The wrist of a robot arm swings on two taper roller bearings, and their preload must be set without feel or shims.

- Bearings: 32005, 25 × 47 × 15 mm, cones 15 mm wide, backs outward. Their cups rest on shoulders 18 mm apart in the forearm's tip.
- Between the shoulders the bore is 41 mm across.
- Pin: 25 mm, pushed through by hand after both bearings and their seals are in. The part between the cones can't be reached by then.
- A lock nut on the pin clamps both cones together with up to 20 kN.
- The wrist must turn freely, but without play.
- Grease; 300 a year.

If the nut clamps the cones directly, the preload depends on the fitter's hand. A solid spacer between the cones takes that away: the nut is simply tightened, and the spacer's length sets the preload.

Both cones end level with their cups' shoulders, so the nominal length is 18 mm, ground to suit. The tube is 30 mm outside and 25.2 mm inside. At its chamfered ends 168 mm² see 119 MPa at 20 kN, which C45 takes without yielding.

Nobody can reach the spacer when the pin goes in, and a plain tube would drop out of line. A collar in its middle, 40 mm across and 2 mm wide, therefore keeps it within 0.5 mm of centre in the 41 mm bore. Chamfers of 0.5 mm at both ends of its own bore lead the pin in.

It is turned from bar in one piece with its collar, then its ends are ground.

The part in CadQuery (millimetres):

```python
"""Pivot spacer. The lock nut clamps both cones on it."""

import cadquery as cq

LEAD = 0.5  # lead-in chamfer

PIVOT_BEARING = (25, 47, 15)
PIVOT_SHOULDER = 9
TIP_BORE = 41

TAPERS = {PIVOT_BEARING: (15, 11.5, 19, 16, 14, -65)}  # widths of cone and cup, rollers, angles of cup and rollers, apex


def spacer(bearing, shoulder, shoulder_bore):
    """Lies between two cones and is ground to the length that gives their preload; its collar centres it in the shoulder's bore until the shaft is in."""
    bore, half, collar = bearing[0] / 2 + 0.1, shoulder + bearing[2] - TAPERS[bearing][0], shoulder_bore / 2 - 0.5
    return (
        cq.Workplane("XY")
        .cylinder(2, collar)
        .edges("%CIRCLE")
        .chamfer(0.3)
        .union(cq.Workplane("XY").cylinder(2 * half, bore + 2.4))
        .faces(">Z")
        .workplane(origin=(0, 0, 0))
        .hole(2 * bore)
        .edges(cq.selectors.RadiusNthSelector(0))
        .chamfer(LEAD)
    )


result = spacer(PIVOT_BEARING, PIVOT_SHOULDER, TIP_BORE)
```
